- Gives a servo motor's rotor metal that can be drilled away to balance it; one sits at each end of the core.
- At least 20 g mm must be removable at any angle, without touching core or magnets.
- Seat: a steel shaft, 36.05 mm across, without a key. The ring must stay tight up to 4,000 rpm and about 100 K above room temperature.
- The front ring fills the 5 mm between the shaft's collar and the core; the same part is used at the rear.
- Next to it are the ends of eight magnets of alternating polarity, which it must not bridge magnetically.
- The stator's bore is 68 mm.
- Rotor inertia should stay low.
- 10,000 a year.

A steel ring beside the magnets would lead their flux from pole to pole, so this one is aluminium. It also adds little inertia. I turn it from 6061-T6 tube.

It is 5 mm thick, as the front gap asks, and 64 mm outside, which leaves 2 mm to the stator's bore all round. Between seat and rim there are 14 mm of solid metal. A 6 mm hole with a flat floor, 4 mm deep at a radius of 25, removes 0.3 g, or 7.6 g mm; three side by side give about 22. This takes a flat-bottomed drill: the point of a common 118° one would reach 1.8 mm deeper, through the ring and into the core.

The nominal bore is 36 mm, finished to 35.96 for a press fit of 0.09. Aluminium grows more than the steel shaft and loses about 0.04 of that when hot, so 0.05 still grips. All edges have 0.5 mm chamfers, which lead it onto the shaft.

CAD program (build123d, mm):

```python
"""Balance ring."""

from build123d import *

LEAD_IN = 0.5
CORE_D = 36
BALANCE_D = 64
BALANCE_T = 5


def outline(corners, plane=Plane.XY):
    """A closed sketch through (u, v) or (u, v, corner radius)."""
    with BuildSketch() as sketch:
        Polygon(*[c[:2] for c in corners], align=None)
        for u, v, radius in (c for c in corners if len(c) == 3):
            fillet(sketch.vertices().sort_by_distance((u, v, 0))[0], radius)
    return plane * sketch.sketch


def section(corners):
    """Half a section through the axis, from (radius, z) corners."""
    return outline(corners, Plane.XZ)


def ring_section(bore, outside, width, edge):
    a, b = bore / 2, outside / 2
    return section([(a + edge, 0), (b - edge, 0), (b, edge), (b, width - edge), (b - edge, width), (a + edge, width), (a, width - edge), (a, edge)])


with BuildPart() as ring:
    revolve(ring_section(CORE_D, BALANCE_D, BALANCE_T, LEAD_IN), Axis.Z)

result = ring.part
```
